Design the guard that covers the fan at the rear of a vacuum pump's motor, keeps fingers off it, lets room air in from behind and leads that air forward over the motor's fins, which reach a radius of 65.5 mm. With the rear end of the motor frame as datum, the 116 mm fan turns at 2,800 rpm between 25 and 55 mm; four posts at 90° have outer faces at a radius of 69 mm, end at 18 mm and carry radial M4 threads at 12.5 mm, and the lugs of the tie screws reach a radius of 68.7 mm up to 5 mm from the datum. The shelf leaves 112 mm behind the datum, the pump works indoors at up to 30 °C, and 3,000 are needed a year.

One drawn cup can be guard and air duct together, so the cowl is pressed from 1 mm DC01 sheet and painted against rust. A plain cup of this size needs a blank of √(139² + 4 × 139 × 67) = 238 mm, 1.7 times its diameter, which calls for soft steel. Outside radii of 8 mm let the sheet flow round the corners.

The mouth is 138 mm inside. It sits on the four posts, clears the tie-screw lugs and leaves the air a way out over the fins. Four 4.5 mm holes, 8.5 mm from the edge, meet the M4 threads.

At 68 mm long, the cowl holds its end face 16 mm behind the blades. That face has 61 square holes of 7 mm with 3 mm bars between them. A 12 mm test finger cannot pass through, yet about 61 × 48 = 2,900 mm² stays open for air.

The part in CadQuery (millimetres):

```python
"""Fan cowl. z = 0 is its open end, 4 mm behind the rear end of the motor frame; z runs rearward to the grille."""

from math import hypot
import cadquery as cq

CLEAR = {4: 4.5, 5: 5.5, 6: 6.6}
COWL_D = 140
COWL_T = 1
COWL_L = 68
COWL_SCREW_AT = 8.5
GRILLE, GRILLE_R, GRILLE_PITCH = 7, 1, 10
GRILLE_HOLES = [(i * GRILLE_PITCH, j * GRILLE_PITCH) for i in range(-4, 5) for j in range(-4, 5) if hypot(i, j) < 4.3]


def cowl_screws():
    screws = cq.Workplane("YZ").center(0, COWL_SCREW_AT).circle(CLEAR[4] / 2).extrude(COWL_D / 2, both=True)
    return screws.union(screws.rotate((0, 0, 0), (0, 0, 1), 90))


def cowl_form(inset=0):
    r = COWL_D / 2
    points = [(-10, -10), (r, -10), (r, 22), (r - 1, 26), (r - 1, 51), (r - 13, COWL_L), (-10, COWL_L)]
    side = cq.Wire.makePolygon([cq.Vector(x, y) for x, y in points], close=True)
    side = side.fillet2D(8, [v for v in side.Vertices() if v.X > 0 and v.Y > 0])
    if inset:
        side = side.offset2D(-inset)[0]
    # keep only the part right of the axis and above the open end
    half = cq.Sketch().face(side).push([(r, COWL_L)]).rect(2 * r, 2 * COWL_L, mode="i")
    return cq.Workplane("XZ").placeSketch(half).revolve(360, (0, 0, 0), (0, 1, 0))


grille = (
    cq.Workplane("XY", origin=(0, 0, COWL_L))
    .pushPoints(GRILLE_HOLES)
    .rect(GRILLE, GRILLE)
    .extrude(-COWL_T)
    .edges("|Z")
    .fillet(GRILLE_R)
)

cowl = cowl_form().cut(cowl_form(COWL_T)).cut(grille).cut(cowl_screws())

result = cowl
```
